We need the deck of a walking robot, 600 a year. Datum: its centre, x left, y rearward, mm.

- Six hip servos stand below, shafts at (±91, 0) facing sideways and (±59, ±122) facing out at 45°. Each has M2 threads 20 inboard of the shaft, 7.5 either side, and 27.5 inboard on its centre line. An 18 mm boss round the shaft comes up through plate level; the leg needs everything outboard.
- M2.5 screws go down into posts 33.5 inboard of each shaft, and panels at (±15, ±107), (±49, ±48), (±49, ±78).
- A canopy is screwed on from above, M2.5, at (±49.6, 32), (±44.4, 90.3), (±44.4, −26.3), with no access below.
- A 56 × 80 circuit board at (0, 43) lies just underneath. Plugs stand up from it, and leads drop 35 either side of its centre line.
- Students bolt on 0.3 kg around (0, −78).
- A stalled leg loads each servo seat with 75 N in plane and 1 N·m of twist.

The three M2 screws of a servo seat are the critical spot. The push gives each 25 N, and the twist adds up to 53 N on the outer two. That is at most 78 N on a 2 × 2 mm bearing area, about 20 MPa, which 2 mm 5052-H32 bears easily. I cut the plate flat by laser.

Each servo gets a lobe that stops in an 11.5 mm radius round the shaft, 2.5 mm clear of the boss. The board needs a large opening, 83 mm wide, so the leads drop more than 5 mm inside its edges. It has a small bay on each side, where the lobes make the plate wider, and another in front.

The canopy's six holes are 4.2 mm and take clinch nuts from below, because no one can hold a nut there. Ahead of the opening the deck stays whole. Four M2 clearance holes frame the add-on's place, 27 × 31.5 mm apart, and four more lie near the edges.

The model, in build123d:

```python
"""Top plate."""

import math
from build123d import *

SHEET, PLATE_T, CORNER_R = 1.5, 2, 1
BEND_R = SHEET  # every bend has one thickness of inside radius
BEND_OUT = BEND_R + SHEET
M2_HOLE, M25_HOLE, CLINCH_HOLE = 2.4, 2.9, 4.2
CORNER_HIP, MIDDLE_HIP, SPLAY = (59, 122), 91, 45
TAIL = 30.5
HORN_ROOM = 11.5
TOP_HOLES = [(-20, -7.5), (-20, 7.5), (-27.5, 0)]
PLATE_W, PLATE_L, LOBE_W, LOBE_END = 110, 226, 21, 8
GUSSET = [(55, 37), (78, 10.5)]
OPENING = [(17, -33.5), (17, -21.5), (41.5, -21.5), (41.5, 5.5), (48, 12), (48, 20), (41.5, 26.5), (41.5, 84.5)]
SPARE_HOLES = [(13.5, -62.5), (13.5, -94), (45.5, -90.5), (49.5, -31)]
PANEL_PROUD = 2
SIDE_PANEL_Y = 63
PANEL_HOLES, PANEL_HOLE_IN = 30, 8
POST_BACK = 33.5
CANOPY_Y, CANOPY_H, ROOF_HALF = 32, 29.5, 20.5
CORNER_LEG_AT, CORNER_LEG_WAY = (18, 46), 25
MIDDLE_ROOT, CORNER_ROOT = 42, 21
WING_L, WING_RISE, CANOPY_LEG_SLOPE = 14.5, 25, 81
CANOPY_FOOT_HOLE = 4.5


def sin(degrees):
    return math.sin(math.radians(degrees))


def cos(degrees):
    return math.cos(math.radians(degrees))


def both_sides(half):
    """The left half of an outline, completed by its mirror image."""
    return [*half, *[(-x, y) for x, y in reversed(half) if x]]


def grid(width, length):
    return [(x * width / 2, y * length / 2) for y in (-1, 1) for x in (-1, 1)]


def beyond(face, at, way, angle, thickness=SHEET):
    """The underside of the flange beyond a bend. The bend starts at `at` on the underside `face` and runs on
    toward `way`; a positive angle folds up. On the flange, y leads away from the bend."""
    start = face.location * Location((*at, 0), (0, 0, way - 90))
    centre = 2 * thickness if angle > 0 else -thickness
    return Plane(start * Pos(0, 0, centre) * Rot(angle, 0, 0) * Pos(0, 0, -centre))


LEGS = {"left front": (CORNER_HIP[0], -CORNER_HIP[1], -SPLAY), "left middle": (MIDDLE_HIP, 0, 0),
        "left rear": (*CORNER_HIP, SPLAY), "right front": (-CORNER_HIP[0], -CORNER_HIP[1], 180 + SPLAY),
        "right middle": (-MIDDLE_HIP, 0, 180), "right rear": (-CORNER_HIP[0], CORNER_HIP[1], 180 - SPLAY)}
HIPS = [Location((x, y, 0), (0, 0, way)) for x, y, way in LEGS.values()]
PANELS = [Location((0, side * (PLATE_L / 2 + PANEL_PROUD), 0), (0, 0, 90 + side * 90)) for side in (-1, 1)] + [
    Location((x, y, 0), (0, 0, math.copysign(90, x))) for x, y in grid(PLATE_W + 2 * PANEL_PROUD, 2 * SIDE_PANEL_Y)]
PANEL_SCREWS = [panel * Pos(side * PANEL_HOLES / 2, PANEL_HOLE_IN) for panel in PANELS for side in (-1, 1)]
POSTS = [hip * Pos(-POST_BACK, 0) for hip in HIPS]
CANOPY_LEGS = [((side * ROOF_HALF, 0), 90 - side * 90, MIDDLE_ROOT) for side in (-1, 1)] + [
    ((x * CORNER_LEG_AT[0], y * CORNER_LEG_AT[1]), y * (90 - x * (90 - CORNER_LEG_WAY)), CORNER_ROOT) for x, y in grid(2, 2)]
LEG_TOP = beyond(beyond(Plane.XY, (0, 0), 0, WING_RISE), (0, WING_L), 90, -WING_RISE - CANOPY_LEG_SLOPE)
CANOPY_LEG_L = (CANOPY_H + LEG_TOP.origin.Z - BEND_OUT * (1 - cos(CANOPY_LEG_SLOPE))) / sin(CANOPY_LEG_SLOPE)
FOOT_REACH = beyond(LEG_TOP, (0, CANOPY_LEG_L), 90, CANOPY_LEG_SLOPE).origin.X + CANOPY_FOOT_HOLE
CANOPY_SCREWS = [Pos(x + FOOT_REACH * cos(way), CANOPY_Y + y + FOOT_REACH * sin(way)) for (x, y), way, _ in CANOPY_LEGS]


def plate_outline():
    """The plate's outline, with a lobe over the tail of each hip servo, and the holes for panels and posts."""
    with BuildSketch() as outline:
        Rectangle(PLATE_W, PLATE_L)
        Polygon(*both_sides([(x, -y) for x, y in GUSSET] + GUSSET[::-1]), align=None)
        with Locations(*[hip * Pos(-LOBE_END, 0) for hip in HIPS]):
            Rectangle(TAIL - LOBE_END, LOBE_W, align=(Align.MAX, Align.CENTER))
        with Locations(*HIPS):
            Circle(HORN_ROOM, mode=Mode.SUBTRACT)
        fillet([v for v in outline.vertices() if all((Vector(v) - hip.position).length > HORN_ROOM + 2 for hip in HIPS)], 4 * CORNER_R)
        with Locations(*PANEL_SCREWS, *POSTS):
            Circle(M25_HOLE / 2, mode=Mode.SUBTRACT)
    return outline.sketch


with BuildPart() as plate:
    extrude(plate_outline(), PLATE_T)
    with BuildSketch() as opening:
        Polygon(*both_sides(OPENING), align=None)
        fillet(opening.vertices(), 2 * CORNER_R)
    extrude(amount=PLATE_T, mode=Mode.SUBTRACT)
    with Locations(*[hip * Pos(*at) for hip in HIPS for at in TOP_HOLES], *both_sides(SPARE_HOLES)):
        Hole(M2_HOLE / 2)
    with Locations(*CANOPY_SCREWS):
        Hole(CLINCH_HOLE / 2)

result = plate.part
```
